Beside the top contact of an outdoor fuse cutout, a support must hold a guide fork, a band round the contact and the stop for the closing fuse carrier. Taking the contact's M8 bolt and the saddle's face as datum, it is clamped by that bolt 6.1 mm above the face, and carries the fork on its far side and the band on its near side with three 5 mm rivets, 11.5 mm apart in a row 63.7 mm above the face. The contact's edge is 15 mm from the bolt's axis, band and outer rivet heads project 4.2 mm toward it, and an M10 terminal stud at 50 mm must stay within reach; the carrier strikes the middle rivet's head 15.3 mm from the axis, with up to 150 N toward the saddle. Output is 50,000 a year, for coastal lines.

Everything here hangs on one bolt and one row of rivets at right angles to it, so a plain angle does the job. It is stamped from 3 mm stainless steel 316, bent once with an inside radius of one thickness, and left unplated. Zinc-plated DC01 would be cheaper, but it fails on the coast: salt air takes 2 to 8 µm of zinc a year, so the usual 8 to 12 µm is gone in one to six years, and a line fitting should last for decades. The designers of the parts that touch the angle are asked for stainless steel 316 too, at the same sizes: the fork, the two outer rivets, the stiffener under the foot, and the M8 bolt with its nut and washers. Zinc plated and wet with salt, they would lose their zinc and rust faster against a stainless angle than against a plated one. The bolt's thread is greased, since stainless steel tends to seize on itself.

The near face of the upright is 20 mm from the bolt's axis. The contact's edge at 15 mm and the 4.2 mm of band and outer rivet heads leave 0.8 mm between them, so the sprung leaves move freely if angle and contact sit true. The bolt alone does not ensure that: it has 0.5 mm of play to each side in the angle's 9 mm hole and as much in the contact's, together 1 mm, and both can turn on it. While it is tightened, the back edges of foot and contact, both 15 mm behind the axis, are therefore held against a straight stop in the assembly fixture. The far face, at 23 mm, leaves the terminal's nut open to a spanner.

The carrier's push acts 6.2 mm from the middle of the upright. Even across the three 5.1 mm holes, where 22.7 mm of the 38 mm width remains, that gives only 150 x 6.2 / 34 = 27 MPa. The upright ends 7 mm above the rivet row, which leaves 4.4 mm of metal beyond the holes. The foot has a 9 mm hole for the M8 bolt.

The model, in CadQuery:

```python
"""Upper bracket, stainless steel 316, unplated."""

import cadquery as cq

M8_HOLE = 9
SADDLE_W = 30
SPRING_T = 1.3
LEAF_T = 0.8
PAD_T = 2
GROOVE_Z = 76
GROOVE_R = 6
BRACKET_T, BRACKET_W, BRACKET_X = 3, 38, 23
RIVET_PITCH = 11.5
RIVET_HOLE = 5.1
ANVIL_D = 14
RIVET_Z = GROOVE_Z - GROOVE_R + LEAF_T - 0.1 - ANVIL_D / 2
UPPER_PAD_Z = SPRING_T + LEAF_T
BRACKET_Z = UPPER_PAD_Z + 2 * PAD_T
BRACKET_TOP = RIVET_Z + ANVIL_D / 2
BEND_R = 2 * BRACKET_T

result = (
    cq.Workplane("XZ")
    .moveTo(-SADDLE_W / 2, BRACKET_Z)
    .lineTo(BRACKET_X - BEND_R, BRACKET_Z)
    .tangentArcPoint((BRACKET_X, BRACKET_Z + BEND_R), relative=False)
    .lineTo(BRACKET_X, BRACKET_TOP)
    .lineTo(BRACKET_X - BRACKET_T, BRACKET_TOP)
    .lineTo(BRACKET_X - BRACKET_T, BRACKET_Z + BEND_R)
    .tangentArcPoint((BRACKET_X - BEND_R, BRACKET_Z + BRACKET_T), relative=False)
    .lineTo(-SADDLE_W / 2, BRACKET_Z + BRACKET_T)
    .close()
    .extrude(BRACKET_W / 2, both=True)
    .faces("<Z")
    .workplane(origin=(0, 0, 0))
    .hole(M8_HOLE)
    .faces(">X")
    .workplane(origin=(0, 0, RIVET_Z))
    .rarray(RIVET_PITCH, 1, 3, 1)
    .hole(RIVET_HOLE)
)
```
